At 3,000 rpm, a robotic mower's cutting disc must run true on its spindle, and wet grass must not creep up into the spindle's seal. This hub joins disc and spindle; 40,000 a year, two to each mower.

Heights count upward from the disc's upper face. The disc is 3 mm thick, with a 12.2 mm bore and three holes for M4 screws from below on a 25 mm circle. The spindle is 6 mm across, with a shoulder at +8 and an M6 thread below for a lock nut; a flat 2.4 mm from its axis runs from +0.5 to +7.5. The still housing above ends at +9.5 in a nose 29 mm across that holds the seal. A fixed guard with a 40 mm hole, put on afterwards from below, begins at +13.5. The motor gives 0.52 N m at its peak, and blades hit stones.

True running decides the process: bore, seat and spigot are turned from one bar of 6061-T6 and the bore is reamed to 6.02 mm, so the disc sits square to the spindle.

The nut clamps 11 mm of hub against the shoulder. An M4 set screw on the flat backs up that friction when a blade hits a stone; it comes in from the side, midway between two of the disc's screws. An 11.9 mm spigot, as long as the disc is thick, centres the disc to within 0.15 mm and gives the nut its seat.

The disc's three threads go right through the 8 mm flange, so the screws find full depth. At 12.5 mm radius the peak torque is 42 N over all three.

The outside is 38 mm, which passes the guard's hole with 1 mm to spare all round. From the flange a skirt rises to +12, with a 33 mm bore, and overlaps the nose by 2.5 mm. Grass would have to climb round it, against the throw of the spin, to reach the seal.

The model, in build123d:

```python
"""Disc hub. The disc's upper face, from which heights count, lies at z = 15."""

from functools import cache
from math import cos, radians, sin, tan
from build123d import *

PITCH = {3: 0.5, 4: 0.7, 6: 1}  # of the threads tapped in metal
DISC_SCREW_R = 12.5
DISC_HUB_Z = (15, 23)
SPINDLE_THREAD = 6
UP = (0, 0, 1)


def around(r, count, start=0):
    return [(r * cos(radians(start + 360 * k / count)), r * sin(radians(start + 360 * k / count))) for k in range(count)]


def outline(points, z=0):
    """A closed wire through (x, y), or (x, y, corner radius)."""
    spots, corners, edges = [Vector(p[0], p[1], z) for p in points], [], []
    for k, (p, spot) in enumerate(zip(points, spots)):
        if len(p) < 3 or not p[2]:
            corners.append([spot])
            continue
        back, on = (spots[k - 1] - spot).normalized(), (spots[(k + 1) % len(spots)] - spot).normalized()
        half = radians(back.get_angle(on)) / 2
        corners.append([spot + back * (p[2] / tan(half)), spot + (back + on).normalized() * (p[2] / sin(half) - p[2]), spot + on * (p[2] / tan(half))])
    for corner, following in zip(corners, corners[1:] + corners[:1]):
        edges += [Edge.make_three_point_arc(*corner)] if len(corner) == 3 else []
        edges.append(Edge.make_line(corner[-1], following[0]))
    return Wire(edges)


def turned(profile):
    """A solid of revolution about z, from (radius, z) or (radius, z, corner radius)."""
    return Solid.revolve(Plane.XZ * Face(outline(profile)), 360, Axis.Z)


def tapped(threads):
    """Threads given as (mouth, size, depth, way), each with the tap drill's hole, which runs on two pitches."""
    holes = []
    for at, size, depth, way in threads:
        core, deep = (size - PITCH[size]) / 2, depth + 2 * PITCH[size]
        holes.append(Plane(at, z_dir=way) * turned([(0, 0), (size / 2, 0), (size / 2, depth), (core, depth), (core, deep), (0, deep + 0.6 * core)]))
    return holes


DISC_SCREWS = around(DISC_SCREW_R, 3, 90)
DISC_HUB = (SPINDLE_THREAD + 0.02, 11.9, 38, 33)  # bore, spigot, outside, and the inside of the labyrinth's skirt
DISC_THREADS = [((x, y, DISC_HUB_Z[0]), 4, 9.5, UP) for x, y in DISC_SCREWS] + [((0, -DISC_HUB[2] / 2, sum(DISC_HUB_Z) / 2), 4, 18.3, (0, 1, 0))]


@cache
def make_disc_hub():
    (z0, z1), (bore, spigot, outside, skirt) = DISC_HUB_Z, (d / 2 for d in DISC_HUB)
    with BuildPart() as hub:
        add(turned([(bore, z0 - 3), (spigot - 0.35, z0 - 3), (spigot, z0 - 2.65), (spigot, z0), (outside, z0), (outside, z1 + 4), (skirt, z1 + 4), (skirt, z1), (bore, z1)]))
        add(tapped(DISC_THREADS), mode=Mode.SUBTRACT)
    return hub.part


result = make_disc_hub()
```
